The tiller of a pallet truck ends in a head with the handgrip. I need the seat that joins this head to the steel arm, 300 a year.

The datum is the cable way in the middle. The arm ends in a channel of 4 mm sheet, 56 mm wide over its sides. Where it ends, its web lies 25 mm in front of the datum, and its open sides reach 25 mm behind it. On the other face lies the head: a 3 mm plastic floor under a 10 mm steel core, with four holes for M6 x 20 screws at ±16, ±16, put in from the head's side. The cable way takes a 17 mm grommet.

A 400 N push on the grip acts up to 280 mm from the seat. Once the arm is covered, nobody can reach behind the seat.

With no access from behind, the seat must hold the threads itself. It is a small plate of 6 mm S355, laser-cut, tapped M6 in four places and welded to the end of the arm.

The push gives 400 x 0.28 = 112 N m. Shared by two screws over the 32 mm pitch, that is 1.75 kN each, or 87 MPa in an M6. Of each screw, 7 mm comes through core and floor, so all 6 mm of thread are used.

The plate is 55 mm wide, half a millimetre inside each side of the arm, which leaves an edge for the seam. It reaches 28 mm forward and 26 mm back, so it covers the web and both sides. The corners have 5 mm radii, and a 17 mm hole in the middle takes the grommet.

The part in OpenSCAD (millimetres):

```openscad
// Head plate.

$fn = 96;

eps = 0.01;

ARM_W = 56;
HEAD_PLATE_T = 6;
HEAD_SCREWS = [for (x = [-16, 16], y = [-16, 16]) [x, y]];
HEAD_SCREW_D = 6;
HEAD_WAY = [0, 0];
HEAD_WAY_D = 17;

// A rectangle between two corners, with rounded corners of radius r.
module rect(x0, x1, y0, y1, r) {
    translate([x0 + r, y0 + r])
        offset(r = r)
            square([x1 - x0 - 2 * r, y1 - y0 - 2 * r]);
}

module hole(spot, d) {
    translate([spot[0], spot[1], -eps])
        cylinder(d = d, h = HEAD_PLATE_T + 2 * eps);
}

difference() {
    linear_extrude(HEAD_PLATE_T)
        rect(0.5 - ARM_W / 2, ARM_W / 2 - 0.5, -26, 28, 5);

    for (spot = HEAD_SCREWS)
        hole(spot, HEAD_SCREW_D);

    hole(HEAD_WAY, HEAD_WAY_D);
}
```
